Behind the batteries of our UPS cabinet, a partition carries fuses, contactors and terminals on its rear face, about 8 kg; 800 a year.

Side walls stand 442 mm apart, with 5.1 mm holes at z 48, 373 and 698, 14 mm ahead of that face. Room: 746 mm high, 31 deep.

Seen from the front, x/z in mm from middle and base plate: fuse bases, M5: −188 to 42 by 46/255.5, 280.5; barriers, 2 thick, 27.5 right of each base, with 20 mm tabs at z 208, 318; bar insulators, M8: 92, 138, 184/228, 308; current transformer, M4: 162, 206/268; earth bar, M5: ±115/78, with stud heads 12.5 × 1.8 behind it at 0, ±40, ±80; contactor rail, M5: ±165/528; filter board, M3: −150, −5, 140/635, 735; resistors, M3: −91.5, −55.5/408 and −68.5, −32.5/448; guard posts, M5: ±207.5/163, 338; grommets, 40: −130, ±46/133 and 75/418. Small wires need ties.

The equipment stands on the rear face, so that stays flat and the 24 mm side flanges point forward. They use 24 of the 31 mm available and take three rivets a side.

The sheet is 2 mm galvanised steel, 441 × 742 mm, punched, tapped and folded. Bare zinc lets the earth bar make contact. Its stud heads would hold it off the sheet, so five 14 mm holes take them in: at 1.8 mm high they stay within the 2 mm thickness.

Fuse bases, contactor rail, guard posts, board and resistors screw into threads in the sheet, so they can be fitted from one side. The bar insulators and the current transformer have threads of their own and get plain holes of 9 and 4.5 mm.

Slots of 2.4 × 20.4 mm hold the barriers' tabs with 0.4 mm of play. Pairs of 5 mm square holes take ties for the small wires.

The part in CadQuery (millimetres):

```python
"""Partition. Holes of 3 and 5 are tapped."""

import cadquery as cq

SHEET_T = 2
LIP, LIP_HOLE = 24, 14  # usual flange, and its holes from the outer face
CLEAR = {3: 3.4, 4: 4.5, 5: 5.5, 6: 6.6, 8: 9, 12: 13}  # clearance holes by thread
RIVET_HOLE = 4.9
FLOOR_GAP, BASE_SKIRT = 42, 40
BASE_Z = FLOOR_GAP + BASE_SKIRT
BAY = 221  # half the clear width between the inner walls
BAY_PLAY = 0.5
SPAN = BAY - BAY_PLAY
UPRIGHT_Z, UPRIGHT_RIVET_Z = (84, 826), (130, 455, 780)  # battery wall and partition
TIE_EYE, TIE_WEB = 5, 4  # pairs of square holes for single ties
RESISTOR_FEET = [(-20, -11.5), (20, 11.5)]
POLE_PITCH = 46
STUD_HEAD = (12.5, 1.8)
FUSE_SHIFT = 4  # room for a barrier between the last fuse and the neutral's insulators
POLE_X = [(k - 4) * POLE_PITCH - FUSE_SHIFT * (k < 6) for k in range(9)]  # L1, L2, L3, battery plus, minus, bypass, N in, N out, output
FUSED, NEUTRAL_X, OUTPUT_X = POLE_X[:6], POLE_X[6:8], POLE_X[8]
FUSE_Z = 350
BAR_HOLES = 80
FUSE_BASE_HOLES = 25
POLE_Z = (FUSE_Z - BAR_HOLES / 2, FUSE_Z + BAR_HOLES / 2)
GUARD_T = 2
GUARD_POST_X = 207.5
GUARD_POST_Z = (245, 420)
BARRIER_OFF = 27.5
BARRIER_TAB = 20
BARRIER_TAB_Z = (290, 400)
CT_HOLES = 44
EARTH_Z = 160
EARTH_BOLT_X = 115
EARTH_STUD_X = (-80, -40, 0, 40, 80)
DIN_Z = 610
DIN_SCREW_X = 165
CONTACTOR, SMALL_CONTACTOR, END_STOP = (55, 114, 130), (45, 58, 73), (10, 46, 30)
FILTER_HOLES = (145, 100)
FILTER_AT = (-5, 767)
PRECHARGE = [(-44, 510), (-80, 510)]  # plus, minus
SENSE_Z, SENSE_X, SENSE_TIE, COIL_WIRE_Z, COIL_TIE, RISER_TIES = 458, 203, 40, 697, 24, (530, 665)  # ways of the small wires
GROMMETS, GROMMET_HOLE = [(-46, 215), (46, 215), (75, 500), (-130, 215)], 40


def both(size):
    return (-size, size)


def around(middle, length):
    return (middle - length / 2, middle + length / 2)


def grid(pitch, count, at=(0, 0)):
    return [(at[0] + (i - (count[0] - 1) / 2) * pitch[0], at[1] + (j - (count[1] - 1) / 2) * pitch[1]) for i in range(count[0]) for j in range(count[1])]


POLE_FEET = [(x, z) for x in (*NEUTRAL_X, OUTPUT_X) for z in POLE_Z]
PRECHARGE_SCREWS = [(x + v, z + u) for x, z in PRECHARGE for u, v in RESISTOR_FEET]
RAIL_ROW = [("End stop", END_STOP), ("Contactor", CONTACTOR), ("Precharge contactor", SMALL_CONTACTOR), ("Battery contactor", CONTACTOR),
            ("Linked contactor", CONTACTOR), ("End stop", END_STOP), ("Linked contactor", CONTACTOR), ("End stop", END_STOP)]  # a stop keeps the bare links apart
RAIL_WIDTHS = [size[0] for _, size in RAIL_ROW]
RAIL_X = [sum(RAIL_WIDTHS[:k]) + (wide - sum(RAIL_WIDTHS)) / 2 for k, wide in enumerate(RAIL_WIDTHS)]
CONTACTOR_X = [x for x, (_, size) in zip(RAIL_X, RAIL_ROW) if size != END_STOP]
CT_LEAD_X = OUTPUT_X - POLE_PITCH / 2
SENSE_TIES, COIL_TIES = [(x + SENSE_TIE, SENSE_Z) for x in POLE_X[:-1]], [(x - COIL_TIE, COIL_WIRE_Z) for x in CONTACTOR_X]
SENSE_RISER, CT_RISER = ([(x, z) for z in RISER_TIES] for x in (SENSE_X, CT_LEAD_X))
GUARD_POSTS, BARRIER_X = [(x, z) for x in both(GUARD_POST_X) for z in GUARD_POST_Z], [x + BARRIER_OFF for x in FUSED]
BARRIER_SLOT, BARRIER_SLOTS = (GUARD_T + 0.4, BARRIER_TAB + 0.4), [(x, z) for x in BARRIER_X for z in BARRIER_TAB_Z]


def upright_sheet(*holes):
    """A sheet with a flange at each side, and round holes: their diameter and places."""
    height = UPRIGHT_Z[1] - UPRIGHT_Z[0]
    foot = cq.Workplane("XY", origin=(0, -LIP, UPRIGHT_Z[0] - BASE_Z))
    inside = (
        foot.box(2 * (SPAN - SHEET_T), LIP - SHEET_T, height, centered=(True, False, False))
        .edges("|Z and >Y").fillet(SHEET_T)
    )
    sheet = (
        foot.box(2 * SPAN, LIP, height, centered=(True, False, False))
        .edges("|Z and >Y").fillet(2 * SHEET_T)
        .cut(inside)
    )
    rivets = (
        cq.Workplane("YZ", origin=(-BAY, 0, -BASE_Z))
        .pushPoints([(-LIP_HOLE, z) for z in UPRIGHT_RIVET_Z])
        .circle(RIVET_HOLE / 2).extrude(2 * BAY)
    )
    sheet = sheet.cut(rivets)
    for d, spots in holes:
        sheet = sheet.cut(front.pushPoints(spots).circle(d / 2).extrude(SHEET_T))
    return sheet


def tie_eyes(along_u, along_v=()):
    """Two holes for each cable tie, at the sides of a bundle that runs along u or v."""
    reach = TIE_EYE + TIE_WEB
    spots = [(u, w) for u, v in along_u for w in around(v, reach)] + [(w, v) for u, v in along_v for w in around(u, reach)]
    return front.pushPoints(spots).rect(TIE_EYE, TIE_EYE).extrude(SHEET_T)


front = cq.Workplane("XZ", origin=(0, 0, -BASE_Z))

partition = upright_sheet(
    (CLEAR[8], POLE_FEET), (STUD_HEAD[0] + 1.5, [(x, EARTH_Z) for x in EARTH_STUD_X]),
    (GROMMET_HOLE, GROMMETS), (CLEAR[4], [(x, FUSE_Z) for x in around(OUTPUT_X, CT_HOLES)]),
    (5, [(x, DIN_Z) for x in both(DIN_SCREW_X)] + [(x, EARTH_Z) for x in both(EARTH_BOLT_X)] + GUARD_POSTS),
    (5, [(x, z) for x in FUSED for z in around(FUSE_Z, FUSE_BASE_HOLES)]),
    (3, grid(FILTER_HOLES, (3, 2), FILTER_AT) + PRECHARGE_SCREWS),
)
partition = partition.cut(tie_eyes(SENSE_TIES + COIL_TIES, SENSE_RISER + CT_RISER))
partition = partition.cut(front.pushPoints(BARRIER_SLOTS).rect(*BARRIER_SLOT).extrude(SHEET_T))

result = partition
```
